The upper plate of a demolition robot's chassis box carries the pedestal on which the whole upper machine turns. Datum: slewing axis and the plate's top face; x forward.

- Track frames join at y ±328. End walls, 12 mm thick, stand below with outer faces at x ±260; two webs lie below at y ±89 to ±101.
- Pedestal tube on top: 470 mm outside, 10 mm wall.
- Bracing lugs, 15 mm thick, sit on top from x ±217.5 to the ends, inner faces at y ±89.
- A rotary oil union, 110 mm in diameter, passes through on the axis. Its 14 mm flange lies underneath with four M10 screws on a 140 mm circle at 45°; it must come out downward.
- Tipping moment from above: about 20 kN m, any direction.
- Water and oil collect inside the pedestal and must get out.
- 30 a year.

The neighbours set the outline, 520 × 656 mm, so thickness and holes are what remain to choose. The worst place is beside the webs, where the tube stands on a free span of 227 mm. The moment puts 20 × 10⁶ / (π × 230²) = 120 N on each millimetre of tube. Taken as a clamped strip, with the tube 129 mm from the web and 98 mm from the track frame, the plate is bent hardest at the frame, with 120 × 129² × 98 / 227² = 3,800 N mm per mm, or 158 MPa at 12 mm thickness. S355 welds well and leaves a margin of more than two.

Twelve millimetres also gives the union's M10 screws enough thread in the plate itself. Nuts on top would sit inside the pedestal, out of reach.

The plate is laser-cut flat, then drilled and tapped. The centre hole is 111 mm, half a millimetre clear of the union all round. Two 20 mm holes at y ±200 lie inside the tube and drain it.

The part in build123d (millimetres):

```python
"""Chassis top. The origin is on the slewing axis, in the plate's underside: the top face, the brief's datum, is at z = 12."""

import math
from build123d import *

TRACK_Y = 415
FRAME_T, FRAME_IN = 8, 79  # thickness, half the inside width
FRAME_OUT = FRAME_IN + FRAME_T
CHASSIS_T = 12
CHASSIS_X = 260
CHASSIS_Y = TRACK_Y - FRAME_OUT
CHASSIS_DRAIN, CHASSIS_DRAINS = 20, [(0, -200), (0, 200)]  # diameter, places: from the pedestal into the chassis box, whose bottom plate has the same holes
UNION_D = 110
UNION_BOLTS = 140


def polar(r, angle, about=(0, 0)):
    return (about[0] + r * math.cos(math.radians(angle)), about[1] + r * math.sin(math.radians(angle)))


def circle_of(d, count, start=0):
    return [polar(d / 2, start + k * 360 / count) for k in range(count)]


def holes(d, *spots):
    with Locations(*spots):
        Circle(d / 2, mode=Mode.SUBTRACT)


length = 2 * CHASSIS_X
width = 2 * CHASSIS_Y
t = CHASSIS_T
bores = [(UNION_D + 1, [(0, 0)]), (10, circle_of(UNION_BOLTS, 4, 45)), (CHASSIS_DRAIN, CHASSIS_DRAINS)]
corner = 0

with BuildPart() as plate:
    with BuildSketch():
        RectangleRounded(length, width, corner) if corner else Rectangle(length, width)
        for d, spots in bores:
            holes(d, *spots)
    extrude(amount=t)

result = plate.part
```
